Once an hour this cam lifts a clock's hammer out of the way, holds it, and lets it go for the single half-hour blow. For the rest of the hour the hammer's lever rests on it.

Datum: the cam's arbor, seen from the front; it turns clockwise once an hour.
- The seat is 5.05 mm thick and 1.5 mm long, in front of a 6.5 mm shoulder. Its flat is 2.11 mm from the axis and faces 3 o'clock on the hour.
- The hammer pivots at (31, −16.8). Its lever is 1 mm thick and starts 0.25 mm in front of the arbor's shoulder, with a nib 35 mm from that pivot. At rest the nib must stand at (−1.54, −3.92); lifting turns it anticlockwise.
- The hammer's 9 mm tail clears the striking teeth from 5.5° of lift.
- The hour's blows end within half a minute. The teeth move back from 6 minutes past.
- The hammer's spring gives at most 0.7 N mm at rest and 1.3 N mm lifted.

Yearly need: 10,000 pieces.

The nib's resting place is 4.2 mm from the arbor, so that is the base circle, and the hammer banks on it. It leaves 1.7 mm of metal round the bore.

I lift by 7.2°, not 5.5°. The extra 1.7° carries the tail 9 × sin 1.7° = 0.27 mm clear of the teeth. The nib is then 8.6 mm from the arbor, the cam's largest radius.

The rise runs from 1 to 6 minutes past: after the last blow, and complete before the teeth move back. It stores at most 1.0 N mm × 0.126 rad = 0.13 mJ over 30° of turn, so it loads the arbor by only 0.24 N mm on average. The rise is fastest at its top, where the lever turns 0.33° for each degree of the arbor: 1.3 × 0.33 = 0.43 N mm. Both are before friction.

The full radius lasts until 30 minutes. There a sharp edge lets the nib go, and the face behind it is cut back by 9°, so the hammer falls freely.

At 1.5 mm thick, the cam overlaps the lever on both sides. C45 strip is blanked, its bore broached with the flat that times the blow, and its edge polished.

CAD program (FreeCAD, mm):

```python
"""Hammer cam. It holds the tail clear while the striking teeth move back, and drops it for the half hour. Its base circle banks the hammer."""

import FreeCAD as App
import Part
from FreeCAD import Vector
from math import cos, radians, sin, sqrt

CENTRE = Vector(0, 108.8, 0)


def polar(radius, angle):
    return Vector(radius * cos(radians(angle)), radius * sin(radians(angle)), 0)


HAMMER = Vector(31, 92, 0)
HAMMER_HOLD = 7.2
LEVER_L = 35
LEVER_ANGLE = 158.4
HAMMER_CAM_T = 1.5
HAMMER_CAM_KEY = (5, 2.1)
HOLD_MINUTES = (1, 6)


def under(follower, minute):
    """The point of a cam on the centre arbor, as it stands on the hour, that meets a follower at that minute."""
    c, s = cos(radians(6 * minute)), sin(radians(6 * minute))
    return Vector(follower.x * c - follower.y * s, follower.x * s + follower.y * c, 0)


def nib(lift):
    """Where the nib of the hammer's lever stands, from the centre arbor."""
    return HAMMER - CENTRE + polar(LEVER_L, LEVER_ANGLE + lift)


start, end = HOLD_MINUTES
foot, crest, edge, heel = under(nib(0), start), under(nib(HAMMER_HOLD), end), under(nib(HAMMER_HOLD), 30), under(nib(0), 28.5)

outline = Part.Wire([
    Part.Arc(foot, under(nib(0.4 * HAMMER_HOLD), (start + end) / 2), crest).toShape(),
    Part.Arc(crest, under(nib(HAMMER_HOLD), 18), edge).toShape(),
    Part.LineSegment(edge, heel).toShape(),
    Part.Arc(heel, under(nib(0), 45), foot).toShape(),
])
cam = Part.Face(outline).extrude(Vector(0, 0, HAMMER_CAM_T))

# A bore with a flat toward +x.
d, flat = HAMMER_CAM_KEY
half_flat = sqrt((d / 2) ** 2 - flat**2)
top, bottom = Vector(flat, half_flat, 0), Vector(flat, -half_flat, 0)
keyed_outline = Part.Wire([
    Part.Arc(top, Vector(-d / 2, 0, 0), bottom).toShape(),
    Part.LineSegment(bottom, top).toShape(),
])
keyed_hole = Part.Face(keyed_outline).extrude(Vector(0, 0, HAMMER_CAM_T))

result = cam.cut(keyed_hole)
Part.show(result)
```
